The front of a bench-top slide stainer is open between deck and base; this panel closes it. Dimensions in mm: x from the cabinet's middle, y back from the deck's front edge, z up from the bench.
- End plates stand 1,160 apart.
- The deck's underside is at z 163.5. Four pins, 4 in diameter and 6 long, point down from it at x ±170 and ±510, y 17.
- The deck's front lip, y 0 to 1.5, hangs down to z 152.
- The base's underside is at z 22, with M4 threads facing down at x ±170 and ±510, y 44.
- A sensor under the deck begins at y 24.
- The panel goes on and comes off from the front, with deck, base and bench in place. No fastener may show from the front.
- It carries only its own weight. Ethanol, xylene and stain may drip off the deck.
- Quantity: 200 a year.

With no screws allowed in front, the panel is held at its top and bottom edges. It is a channel of 1.5 mm DC01 steel, laser cut, bent and powder coated.

The top flange slips up over the deck's four pins, and the bottom flange is screwed to the base from below. To pass under the deck's lip the panel starts 14 mm low, 2.5 mm clear of it. Its underside is then still 6.5 mm above the bench.

The face stands at y 8, which is 6.5 mm behind the lip, so drips fall in front of it. The top flange is 15 mm deep and stops 1 mm short of the sensor. The bottom one is 46 mm deep to reach the threads at y 44.

At 1,159 mm long the panel has 0.5 mm at each end. Holes of 5.5 mm leave 0.75 mm all round the pins and screws, enough to centre it between the end plates.

The part in build123d (millimetres):

```python
"""Apron."""

from build123d import *

WIDTH = 1180
END_T = 10
INNER = WIDTH / 2 - END_T
SHEET = 1.5
FLOOR = 22
APRON_Y = 8
DECK_Z = 165
CLEAR = {3: 3.4, 4: 4.5, 5: 5.5}
X, Y, Z = Vector(1, 0, 0), Vector(0, 1, 0), Vector(0, 0, 1)


def at(x, y, z, up=Z, along=None):
    """A place whose z points along up: for a screw, from the work toward its head."""
    return Plane((x, y, z), x_dir=along or (Y if abs(up.X) == 1 else X), z_dir=up).location


APRON_FIX, APRON_PINS = ([at(x, y, z, -Z) for x in range(-510, 511, 340)] for y, z in ((44, FLOOR), (APRON_Y + 9, DECK_Z - SHEET)))


def folded(plane, points, t, start, end):
    """Sheet of thickness t on the left of a line through points, with inside radii of t, from start to end along the plane's normal."""
    ways = [(Vector(b) - Vector(a)).normalized() for a, b in zip(points, points[1:])]
    with BuildPart() as strip:
        with BuildSketch(plane.offset(start)):
            with BuildLine():
                marks = [(Vector(points[0]), ways[0])]
                for corner, a, b in zip(points[1:], ways, ways[1:]):
                    setback = (2 * t if a.cross(b).Z > 0 else t) * (a - b).length / (a + b).length
                    marks += [(Vector(corner) - a * setback, a), (Vector(corner) + b * setback, b)]
                marks.append((Vector(points[-1]), ways[-1]))
                for (p, a), (q, b) in zip(marks, marks[1:]):
                    for depth in (0, t):
                        ends = p + Z.cross(a) * depth, q + Z.cross(b) * depth
                        Line(*ends) if a == b else TangentArc(*ends, tangent=a)
                for p, a in (marks[0], marks[-1]):
                    Line(p, p + Z.cross(a) * t)
            make_face()
        extrude(amount=end - start, dir=plane.z_dir)
    return strip.part


def drill(places, d, depth=4):
    with Locations(*places):
        Hole(d / 2, depth)


top, low = DECK_Z - SHEET, FLOOR - SHEET
with BuildPart() as p:
    add(folded(Plane.YZ, [(APRON_Y + 15, top), (APRON_Y, top), (APRON_Y, low), (APRON_Y + 46, low)], SHEET, 0.5 - INNER, INNER - 0.5))
    drill(APRON_FIX + APRON_PINS, CLEAR[5])

result = p.part
```
